A robot hangs with its foot upward, and its cables pass through the middle of the first joint. They need a fixed guard there.

z runs from the foot along the joint's axis, so it points down.

- The guard is held in the iron base, in a 60.1 mm bore from z = 156 to 182. It goes in from the foot's side.
- It then passes through a turning reducer with a 66 mm bore.
- A 60 mm shaft seal in the turret runs on it, between z = 286 and 294. The turret turns ±170° at up to 190°/s.
- Beyond z = 307 sits the cable grip. It turns with the turret, so the leads twist inside the guard by up to 170° each way.
- Seven leads pass through: 22, 20, 16, 11, 11, 7 and 7 mm.

Grease lies outside the guard and must not reach the cables. 40 a year.

The seal fixes the outside at 60 mm, which leaves 3 mm of air inside the reducer. A 3 mm wall gives a 54 mm bore, and the seven leads fill half of it.

I turn the tube from C45 and grind the outside from z = 156 to its end. The seal runs at only 0.1 m/s, but a turned surface would wear its lip and let grease through.

A collar, 68 mm across and 3 mm thick, lies against the base at z = 156. Because the robot hangs foot up, the collar also keeps the tube from dropping out. Retaining compound in the 60.1 mm bore fixes it and closes the gap.

The tube ends at z = 304, 10 mm past the seal and 3 mm short of the grip. Its outer edge tapers by 1.5 mm over the last 4 mm, so the seal slides on without damage.

The leads bend in over the bore's edge at the collar and twist past its edges at both ends; on sharp ones they would chafe through. So I round both edges and polish them smooth: by 2 mm at the collar, and by 1 mm at z = 304, where the taper leaves only 1.5 mm of wall.

CAD program (build123d, mm):

```python
"""Cable tube. Guards the harness through J1; the seal runs on it."""

from types import SimpleNamespace as Sizes
from build123d import *

BASE = Sizes(foot=396, foot_thick=28, corner=34, bolts=330, screw=20, radius=191, top=178, wall=11, deck=156, boss=190, boss_top=185,
             box_back=-335, box_width=190, box_top=172, window=(136, 104), window_z=90, dowel=(12, 40), dowel_at=(130, 180))
J1_TUBE = Sizes(d=60, wall=3, collar=(68, 3), end=304)


def rounded(*points):
    """An outline through corners (x, y) or (x, y, radius)."""
    face = Face(Wire.make_polygon([p[:2] for p in points]))
    for x, y, radius in (p for p in points if len(p) == 3):
        face = face.fillet_2d(radius, [face.vertices().sort_by_distance((x, y, 0))[0]])
    return face if face.normal_at().Z > 0 else -face


def turned(profile, place=Location()):
    """A solid of revolution from (radius, z) or (radius, z, fillet) corners."""
    return place * Solid.revolve(Plane.XZ * rounded(*profile), 360, Axis.Z)


t, (collar, thick) = J1_TUBE, J1_TUBE.collar
with BuildPart() as tube:
    # the bore's edges are rounded, and polished, so that the twisting leads don't chafe
    add(turned([(t.d / 2 - t.wall, BASE.deck - thick, 2), (collar / 2, BASE.deck - thick), (collar / 2, BASE.deck), (t.d / 2, BASE.deck), (t.d / 2, t.end - 4), (t.d / 2 - 1.5, t.end), (t.d / 2 - t.wall, t.end, 1)]))

result = tube.part
```
